One servo closes both fingers of a small gripper through this part. It lies on the servo's 20 mm horn, which has four M2 threads on a 14 mm circle and a centre screw that needs a driver from the front. From the horn's axis, the finger's pin is 29.5 mm away: a 4.45 mm journal, 2.7 mm long between its shoulders. The part also turns a partner on a parallel axis 27.5 mm away, at the same speed the other way. It swings 87°, from 3° to 90° off the hand's axis, which is square to the line between the two axes. The servo stalls at 1.5 N m, half of which goes to the partner. The gripper works dry. Build rate: 1,500 a year.

Crank and gear can be one flat piece. Equal speeds on 27.5 mm centres give a pitch radius of 13.75 mm: module 1.25 and 22 teeth to the full circle. Only eight are cut; from the first to the last they span 115°, for 87° of swing.

The thickness is 2.5 mm, which leaves 0.2 mm of end play on the journal. Half the stall torque puts 0.75 / 0.01375 = 55 N on a tooth, about 53 MPa at its root, so I use aluminium 6061-T6. The partner is of the same alloy, and bare aluminium teeth gall on each other when they run dry, so both parts are black anodised. The teeth are milled, and 0.55 mm root radii let a 1 mm cutter in. They are thinned for 0.2 mm of backlash.

The arm is 10 mm wide, with a 4.5 mm hole for the journal. An 8 mm bore gives the driver its way to the horn's centre screw. Two M2 screws carry the torque, 1.5 / 0.014 = 107 N each.

CAD program (build123d, mm):

```python
"""Drive crank."""

from math import acos, cos, degrees, radians, sin, tan
from build123d import *

CLEAR = {2: 2.2, 2.5: 2.7, 3: 3.2, 4: 4.3}  # close clearance holes, by thread
HUB_HOLE, HUB_CIRCLE = 8, 14  # the face of a 25-tooth round servo horn
MODULE, TEETH, PRESSURE_ANGLE, BACKLASH, ROOT_FILLET, SECTOR_TEETH = 1.25, 22, 20, 0.2, 0.55, 8
GEAR_X = MODULE * TEETH / 2
ROOT_R, TIP_R = GEAR_X - 1.25 * MODULE, GEAR_X + MODULE
CRANK_L, CRANK_W, CRANK_T = 29.5, 10, 2.5
CRANK_PIN_D = 4.5


def polar(radius, angle):
    return radius * cos(radians(angle)), radius * sin(radians(angle))


def circle_of(diameter, count=4, start=0):
    return [polar(diameter / 2, start + 360 * k / count) for k in range(count)]


def holes(diameter, points):
    """Round holes in the sketch that is being drawn."""
    with Locations(*points):
        Circle(diameter / 2, mode=Mode.SUBTRACT)


def tooth_half_angle(radius):
    """Half the angle that an involute tooth takes up at this radius."""
    involute = lambda a: tan(a) - a
    base = GEAR_X * cos(radians(PRESSURE_ANGLE))
    thinned = 90 / TEETH - degrees(BACKLASH / 4 / GEAR_X)
    return thinned + degrees(involute(radians(PRESSURE_ANGLE)) - involute(acos(min(base / radius, 1))))


def tooth_angles(side):
    """The drive crank (side 1) has a tooth where the idle crank (side -1) has a gap."""
    return sorted(90 + side * (90 + (k - 1 + (side < 0) / 2) * 360 / TEETH) for k in range(SECTOR_TEETH))


side = 1
bore = HUB_HOLE

base = GEAR_X * cos(radians(PRESSURE_ANGLE))
with BuildPart() as crank:
    with BuildSketch() as outline:
        Circle(ROOT_R)
        for angle in tooth_angles(side):
            flank = lambda s: [polar(r, angle + s * tooth_half_angle(r)) for r in (ROOT_R - 1, base, GEAR_X + MODULE / 5, TIP_R)]
            with BuildLine():
                for points in (flank(-1), flank(1)):
                    Line(*points[:2])
                    ThreePointArc(*points[1:])
                ThreePointArc(flank(-1)[-1], polar(TIP_R, angle), flank(1)[-1])
                Line(flank(-1)[0], flank(1)[0])
            make_face()
        roots = outline.vertices().filter_by(lambda v: abs(Vector(v).length - ROOT_R) < 0.01 and v.Y < ROOT_R * 0.6 and side * v.X < ROOT_R / 2)
        fillet(roots, ROOT_FILLET)
        with Locations((0, CRANK_L / 2)):
            SlotCenterToCenter(CRANK_L, CRANK_W, rotation=90)
        fillet(outline.vertices().filter_by(lambda v: abs(abs(v.X) - CRANK_W / 2) < 0.01 and 0 < v.Y < ROOT_R), 1.5)
        holes(bore, [(0, 0)])
        holes(CLEAR[2], circle_of(HUB_CIRCLE, 2, 90))
        holes(CRANK_PIN_D, [(0, CRANK_L)])
    extrude(amount=CRANK_T)

result = crank.part
```
